Each end of a drone's landing skids needs a foot that closes the tube and takes the landing. The skid is a plain tube, 16 mm outside and 14 mm inside, and its axis must stand 14 mm above the ground, because fittings further along reach 9.6 mm below it. Up to 74 N comes on one foot in a hard landing, on tarmac or wet grass, in sun and frost; operators replace worn ones by hand, without glue, and we need 600 a year.

Rubber is the plain answer for a foot that must cushion, grip and push on by hand. I choose EPDM for its resistance to sun and weather, and compression-mould it in two halves round a core pin, a small and cheap tool.

The bore is 15.2 mm on a 16 mm tube, a stretch of about 5 %, and 27 mm deep. That grip replaces glue. The mouth is flared to start it on the tube. A 5 mm floor closes the end and stops the tube's edge from cutting through.

The foot stands on a belt 28 mm in diameter, which gives the 14 mm height. The belt lies 11 to 20 mm from the closed end, so it is over the tube and not beyond it, with 6 mm of rubber between tube and ground. Narrower necks lie on either side of it.

The part in build123d (millimetres):

```python
"""Skid cap."""

from build123d import *

SKID_D = 16
CAP_END, CAP_GRIP = 5, 0.8  # the cap's floor, and its stretch over the skid
CAP_SHAPE = [(11, 0), (12.8, 2), (12.8, 5.5), (11.5, 6), (11.5, 10), (14, 11), (14, 20), (11.5, 21), (11.5, 25.5), (13, 26), (13, 30), (11, 32)]

length, r = CAP_SHAPE[-1][1], (SKID_D - CAP_GRIP) / 2
with BuildPart() as part:
    with BuildSketch(Plane.XZ):
        Polygon((0, 0), *CAP_SHAPE, (r + 0.6, length), (r, length - 1), (r, CAP_END), (0, CAP_END), align=None)
    revolve(axis=Axis.Z)

result = part.part
```
